This plate holds the front ends of the four pivot pins on which a delivery robot's front suspension arms swing. Heights are from the ground, widths from the centreline. The pins lie fore and aft, 80 mm to either side, at 153 and 247 mm. Each ends in a flanged bush, 15.94 mm in diameter with a 9 mm shank, which must slide through the plate to make up for errors in the welded frame's width. Above is the frame's aluminium floor, its underside at 320 mm and 280 mm wide. A 6 mm upright web meets the back of the plate on the centreline, and a stay meets its front at 213 to 219 mm. Nothing may hang below 140 mm. With one wheel stalled against a kerb, a lower pin can push sideways with up to 2.2 kN. It works in mud and road salt. Yearly need: 100.

The plate has to weld to an aluminium floor, so it is 6 mm 5052, laser-cut. Each pin gets a 16 mm hole, reamed because the bush must slide without rattling. The kerb load bears on 16 x 6 mm: 2,200 / 96 = 23 MPa.

The outline follows the pins. It is 200 mm wide down to 140 mm above the ground, which leaves 12 mm of metal outside each hole and 5 mm below the lower ones. Above the upper pins it widens to 250 mm, for a longer weld to the floor where the whole plate is held. Two 36 mm holes sit between the pins, beside the web.

The part in FreeCAD (millimetres):

```python
"""Front bulkhead, drawn lying flat: x is the width from the centreline, y the height above the ground."""

import FreeCAD as App
import Part
from FreeCAD import Vector

AXLE_Z = 200
CLEARANCE = 140
SIDES = (1, -1)
TUB_Z = 320
PLATE_T = 6
PIVOT_X = 80
ARM_RISE = 47
ARM_ZS = (AXLE_Z - ARM_RISE, AXLE_Z + ARM_RISE)
TAKE_UP_D = 16


def both_halves(half):
    return [*half, *[(-x, z) for x, z in half[::-1]]]


def plate(corners, radius, thickness, holes):
    """A flat piece on z = 0, with (x, y, diameter) holes."""
    points = [Vector(x, y, 0) for x, y in corners]
    outline = Part.makePolygon(points + points[:1])
    body = Part.Face(outline).extrude(Vector(0, 0, thickness))
    upright = [e for e in body.Edges if e.BoundBox.ZLength > thickness / 2]
    body = body.makeFillet(radius, upright)
    return body.cut([Part.makeCylinder(d / 2, thickness + 2, Vector(x, y, -1)) for x, y, d in holes])


pin_hole = TAKE_UP_D

pins = [(side * PIVOT_X, z, pin_hole) for side in SIDES for z in ARM_ZS]

result = plate(
    both_halves([(PIVOT_X + 20, CLEARANCE), (PIVOT_X + 20, ARM_ZS[1] + 25), (125, TUB_Z - 8), (125, TUB_Z)]),
    3,
    PLATE_T,
    pins + [(side * 36, AXLE_Z - 10, 36) for side in SIDES],
)
Part.show(result)
```
